An air-jet loom's two side frames stand 2,300 apart. This cross member ties them at the front and carries four neighbours. Take x from the loom's middle, y rearward and z up from the rocking shaft's axis.

- End plates 20 thick stand against the frames, centred on y −113, z −5.
- Temple bar: four stands at z 75, y −126, x ±400 and ±1,080, with M10 screws.
- Rocking shaft's middle bearing: foot 50 x 120 at y −74, x 0, with M10 screws at z ±48.
- Air tank: hangs from z −85 on M8 screws at x ±1,012.5, y −123.
- Cable tie mount: M6 at the rear, x 1,110, z −55.

The cloth pulls the temple bar 4 kN rearward at z 185 and 4 kN down at y −169. The bearing adds 1.9 kN, forward or rearward. Stay between y −165 and −60, because a roll turns in front and levers swing behind. The air is damp and full of lint. We need 400 a year.

The cloth's pulls act 190 above and 56 in front of the member's centre, so they twist it with 4 kN x (190 − 56) mm = 540 N m. A closed box suits that. Half goes to each end: 270,000 / (2 x 70 x 150 x 10) = 1.3 MPa. An open channel of the same wall would twist far more.

I take S235 tube, 80 x 160 x 10, sawn to 2,260 to fit between the end plates. Its height of 160 puts the top at the temple bar's stands and the underside at the tank, so neither needs a bracket. Its depth of 80 leaves 12 free in front and 13 behind.

The 10 wall is tapped directly, since nobody could hold a nut inside a closed tube. Only the middle bearing needs a true face. Its seat is 60 wide and milled 1 deep once the end plates are welded on, so that welding cannot distort it. That leaves 9 of wall for the M10 threads. Paint keeps off the damp.

The model, in build123d:

```python
"""Front tube. The origin is the tube's own middle, which lies at y -113, z -5 from the rocking shaft's axis.
FRONT_TUBE, ROCK and the other places in the loom count y from the side frames' front and z from their feet."""

import cmath
import math
from build123d import *

SIDES = (-1, 1)
INNER = 1150
SENSOR_BOX = (102, 1122)
SENSOR_PORTS = range(-33, 34, 22)
END_PLATE_T = 20
TUBE_END = INNER - END_PLATE_T
UPPER_TUBE = (80, 160)
TUBE_WALL = 10
FRONT_TUBE = (287, 730)
FRONT_UNDER = 650
FRONT_BACK = 327
ROCK = (400, 735)
MIDDLE_SEAT = FRONT_BACK - 1
MIDDLE_BOLTS = 48
MIDDLE_HALF = 25
BAR_STANDS = (-1080, -400, 400, 1080)
BAR_SCREW = 274
WARP_REST = (30, 875)
SEARCH_PIVOT = (1062, 800, 1055)
TANK = 60
RELAY_TANK_L = 2000
MAIN_TANK_L = 460
TANK_END_T = 25
RELAY_TANK = (277, FRONT_UNDER - TANK / 2)
FEEDER_ARM_Z = 150
CABINET_ARMS = (1230, 1480)
UPRIGHT_DUCTS = [(s * 193, -83) for s in SIDES]
TANK_TIE = 20
DESK_TIES = 232
VALVE_LANE, SIGNAL_LANE, POWER_LANE = 108, 72, 36  # heights along the frames' feet
DESK_RISER = [(250, SIGNAL_LANE, "y"), (60, 200, "z"), (60, 430, "z")]
LEAD_TIES = [(960, 790, "z", 4.3), (SENSOR_BOX[1] + SENSOR_PORTS[0], 790, "z", 4.3), (SENSOR_BOX[1] + SENSOR_PORTS[-1], 790, "z", 5.3)]
TIES = {
    "right outside": {"V2": (1020, 250, "y", 20), "S2": (1020, 205, "y", 17), "P2": (1020, 160, "y", 16), "V3": (870, VALVE_LANE, "y", 9), "S3": (870, SIGNAL_LANE, "y", 16), "P3": (870, POWER_LANE, "y", 16),
                      "V4": (910, 250, "y", 18), "V5": (650, 200, "y", 18), "V6": (465, 280, "z", 5.6), "S4": (650, 150, "y", 6.3), "S5": (440, SIGNAL_LANE, "y", 6.3),
                      **{f"S{k}": (*tie, 6.3) for k, tie in enumerate(DESK_RISER, 6)}, "P13": (1520, 170, "z", 11.4)},
    "right inside": {"V7": (325, 270, "z", 16), "V8": (325, 460, "z", 15), **{f"L{k}": tie for k, tie in enumerate(LEAD_TIES, 4)}},
    "left outside": {"V10": (850, VALVE_LANE, "y", 9), "S9": (860, SIGNAL_LANE, "y", 10.6), "P4": (870, POWER_LANE, "y", 6.9), "V11": (905, 240, "z", 9), "S10": (937, 240, "z", 10.6), "P5": (969, 240, "z", 6.9),
                     "V12": (905, 430, "z", 9), "S11": (937, 430, "z", 5.3), "V13": (905, 620, "z", 9), "S12": (990, 620, "z", 5.3),
                     "S13": (550, SIGNAL_LANE, "y", 13), "P6": (550, POWER_LANE, "y", 16), "S14": (465, 280, "z", 5.3), "P7": (250, POWER_LANE, "y", 6.9),
                     **{f"S{k}": (*tie, bundle) for k, (tie, bundle) in enumerate(zip(DESK_RISER, (13, 7.9, 7.9)), 15)},
                     "A1": (1030, 685, "y", 12), "A2": (1300, 440, "z", 12), "A3": (1200, VALVE_LANE, "y", 12), "A4": (1040, VALVE_LANE, "y", 12), "A5": (660, 190, "y", 12), "A6": (565, 270, "z", 12)},
    "left inside": {"A7": (430, 370, "y", 12), "A8": (230, 470, "z", 12), **{f"L{k}": tie for k, tie in enumerate(LEAD_TIES, 1)}},
    "left top": {"A9": (-1256, 1015, "y", 14.5), "A10": (-1256, 830, "y", 20.5), "A11": (-1256, 700, "y", 20.5)},
    "front arm": {name: (x, CABINET_ARMS[0], "y", bundle) for name, x, bundle in (("V1", 1430, 20), ("S1", 1475, 17), ("P1", 1540, 16), ("P11", 1640, 12.5))},
    "rear arm": {"P12": (1475, CABINET_ARMS[1], "y", 11.4)},
    "feeder arm": {f"P{k}": (x, FEEDER_ARM_Z, "x", 9.8) for k, x in enumerate((-1450, -1700, -1950), 8)},
    "relay tank": {"V9": ((RELAY_TANK_L + TANK_END_T) / 2, TANK_TIE, "x", 15)},
    "main tank": {"V14": (-(MAIN_TANK_L + TANK_END_T) / 2, TANK_TIE, "x", 9)},

    "warp rest": {f"L{k}": (x, WARP_REST[1], "x", 4.3) for k, x in enumerate((-1080, 780, 930, 1080), 7)},
    "stop plate": {"L11": (SEARCH_PIVOT[0], 1080, "y", 9)},
    "rail back": {"L12": (760, 110, "x", 4.8), "L13": (860, 110, "x", 4.8)},
    "rail underside": {"L14": (975, 10, "x", 4.8), "L15": (1055, -12, "x", 9.6)},
    "front tube": {"L16": (1110, 680, "z", 9.6)},
    "plate": {"P14": (UPRIGHT_DUCTS[0][0], 150, "y", 12.4), "S18": (UPRIGHT_DUCTS[1][0], 150, "y", 8), "S19": (UPRIGHT_DUCTS[1][0], 300, "y", 8)},
    "floor": {"S20": (1660, 1430, "y", 4.8), "S21": (1570, 1535, "x", 4.8), "E1": (1560, 1570, "x", 9.3)},
    "front wall": {"P15": (1600, 745, "z", 13.8), "P16": (1600, 640, "z", 13.8), "S22": (1560, 745, "z", 10.6), "S23": (1560, 640, "z", 10.6), "S24": (1500, 1010, "x", 6.4)},
    "rear wall": {"P17": (1570, 740, "z", 12.5), "E2": (1640, 520, "z", 4.8)},
    "left desk": {"S25": (-1310, DESK_TIES, "x", 7.9), "S26": (-1207, DESK_TIES, "x", 4.3)},
    "right desk": {"S27": (1310, DESK_TIES, "x", 6.3), "S28": (1207, DESK_TIES, "x", 4.6)},
    "right boss": {"S29": (28, 725, "z", 6.3)},
}


def tie_holes(face, origin=(0, 0)):
    return [(u - origin[0], v - origin[1]) for u, v, *_ in TIES[face].values()]


WAYS = {"+x": (1, 0, 0), "-x": (-1, 0, 0), "+y": (0, 1, 0), "-y": (0, -1, 0), "+z": (0, 0, 1), "-z": (0, 0, -1)}


def closed(runs):
    """A face bounded by runs of one point (a corner) or three (an arc), joined by straight lines."""
    edges = []
    for run, following in zip(runs, runs[1:] + runs[:1]):
        if len(run) == 3:
            edges.append(Edge.make_three_point_arc(*run))
        if math.dist(run[-1], following[0]) > 1e-6:
            edges.append(Edge.make_line(run[-1], following[0]))
    return Face(Wire(edges))


def outline(points):
    """A polygon through (u, v) or (u, v, corner radius)."""
    spots, runs = [complex(*p[:2]) for p in points], []
    for k, (point, spot) in enumerate(zip(points, spots)):
        run = [spot]
        if len(point) > 2 and point[2]:
            into = (spot - spots[k - 1]) / abs(spot - spots[k - 1])
            turn = cmath.phase((spots[(k + 1) % len(spots)] - spot) / into)
            start = spot - into * point[2] * abs(math.tan(turn / 2))
            centre = start + into * 1j * math.copysign(point[2], turn)
            run = [centre + (start - centre) * cmath.rect(1, turn * part) for part in (0, 0.5, 1)]
        runs.append([(p.real, p.imag) for p in run])
    return closed(runs)


def rect(u0, u1, v0, v1, radius=0):
    return outline([(u0, v0, radius), (u1, v0, radius), (u1, v1, radius), (u0, v1, radius)])


def window(centre, width, height, radius=0):
    return rect(centre[0] - width / 2, centre[0] + width / 2, centre[1] - height / 2, centre[1] + height / 2, radius)


def discs(diameter, centres=((0, 0),)):
    return Sketch([Face(Wire.make_circle(diameter / 2, Plane((u, v, 0)))) for u, v in centres])


def plane_at(axis, at):
    return {"x": Plane.YZ.offset(at), "y": Plane.XZ.offset(-at), "z": Plane.XY.offset(at)}[axis]


def pad(axis, sketch, start, end, mode=Mode.ADD):
    extrude(plane_at(axis, min(start, end)) * sketch, amount=abs(end - start), dir=WAYS["+" + axis], mode=mode)


def pocket(axis, sketch, start, end):
    pad(axis, sketch, start, end, Mode.SUBTRACT)


def bore(axis, diameter, start, end, centres=((0, 0),)):
    pocket(axis, discs(diameter, centres), start, end)


def block(x0, x1, y0, y1, z0, z1, mode=Mode.ADD):
    with Locations(((x0 + x1) / 2, (y0 + y1) / 2, (z0 + z1) / 2)):
        Box(abs(x1 - x0), abs(y1 - y0), abs(z1 - z0), mode=mode)


def notch(*limits):
    block(*limits, mode=Mode.SUBTRACT)


def box_tube(size, wall, start, end):
    pad("x", window((0, 0), *size, 1.5 * wall), start, end)
    pocket("x", window((0, 0), size[0] - 2 * wall, size[1] - 2 * wall, wall / 2), start, end)


y, z = FRONT_TUBE
with BuildPart() as part:
    box_tube(UPPER_TUBE, TUBE_WALL, -TUBE_END, TUBE_END)
    bore("z", 10, 0, UPPER_TUBE[1], [(x, BAR_SCREW - y) for x in BAR_STANDS])
    notch(-MIDDLE_HALF - 5, MIDDLE_HALF + 5, MIDDLE_SEAT - y, UPPER_TUBE[0], -UPPER_TUBE[1], UPPER_TUBE[1])  # the middle bearing's seat
    bore("y", 10, 0, UPPER_TUBE[0], [(0, ROCK[1] - z + s * MIDDLE_BOLTS) for s in SIDES])
    bore("z", 8, -UPPER_TUBE[1], 0, [(s * (RELAY_TANK_L + TANK_END_T) / 2, RELAY_TANK[0] - y) for s in SIDES])
    bore("y", 6, 0, UPPER_TUBE[0], tie_holes("front tube", (0, z)))

result = part.part
```
